A small table robot carries its battery upright on its tail. This piece closes the back of the body and holds the battery tray behind it. Heights are from the floor. The side walls are 2 mm thick, 47 mm apart inside, and each has a 6.3 mm high notch at 35 mm. The deck's underside is at 47 mm, and its tail has an opening 36.3 mm wide and 2 mm deep. The tray is 35 mm wide and takes M2.5 countersunk screws on the centre line at 40.4 and 65.4 mm. The pack weighs 46 g, with its centre about 7 mm behind the wall. In a 10 cm drop it pulls down with about 40 N. Use is indoors, and ten are made a year.

The tray's upper screw is well above the deck, so the wall has to continue upward through the deck's opening. One flat piece does both jobs: 47 mm wide inside the body, then a 36 mm backrest up to 69 mm. I laser-cut it from 2 mm acrylic and cement it in. A 6 mm tab on each side enters the side walls.

The drop bends the backrest where it leaves the deck. The moment is 40 N x 8.3 mm = 330 N mm, and the section modulus is 36 x 2²/6 = 24 mm³, so the stress is about 14 MPa. Acrylic breaks near 70 MPa.

The upper hole is 3.6 mm wide for a bonded brass insert, because a thread in the sheet itself would strip. The lower one is a plain 2.7 mm hole for a bolt with a nut inside the body. The backrest's top corners have 3 mm radii.

The model, in OpenSCAD:

```openscad
// Rear wall.

$fn = 96;

SHEET = 2;  // cast sheet, picked to within 0.1
M2_5_CLEAR = 2.7;
GLUE_PLAY = 0.1;  // metal and nylon are bonded to the acrylic with two-part methacrylate, cold and without pressure
INSERT_D = 3.5;
BODY_W = 51;  // over the side walls' outer faces
INNER_W = BODY_W - 2 * SHEET;
DECK_TOP = 49;
DECK_UNDER = DECK_TOP - SHEET;
REAR_BOTTOM = 30;
REAR_TAB = 6;
REAR_TAB_Z = 35;
BACKREST_W = 36;
BACKREST_TOP = 69;
BACKREST_CORNER = 3;
HOLDER_Z = 54.4;
HOLDER_HOLES = [11, -14];

upper = HOLDER_Z + HOLDER_HOLES[0];
lower = HOLDER_Z + HOLDER_HOLES[1];

// A rectangle between two corners.
module patch(x0, x1, y0, y1) {
    translate([min(x0, x1), min(y0, y1)])
        square([abs(x1 - x0), abs(y1 - y0)]);
}

module backrest() {
    hull() {
        patch(-BACKREST_W / 2, BACKREST_W / 2, DECK_UNDER, BACKREST_TOP - BACKREST_CORNER);
        for (side = [-1, 1])
            translate([side * (BACKREST_W / 2 - BACKREST_CORNER), BACKREST_TOP - BACKREST_CORNER])
                circle(r = BACKREST_CORNER);
    }
}

module face() {
    difference() {
        union() {
            patch(-INNER_W / 2, INNER_W / 2, REAR_BOTTOM, DECK_UNDER);
            backrest();
            translate([0, REAR_TAB_Z])
                square([BODY_W, REAR_TAB], center = true);
        }
        translate([0, upper])
            circle(d = INSERT_D + GLUE_PLAY);
        translate([0, lower])
            circle(d = M2_5_CLEAR);
    }
}

linear_extrude(height = SHEET, center = true)
    face();
```
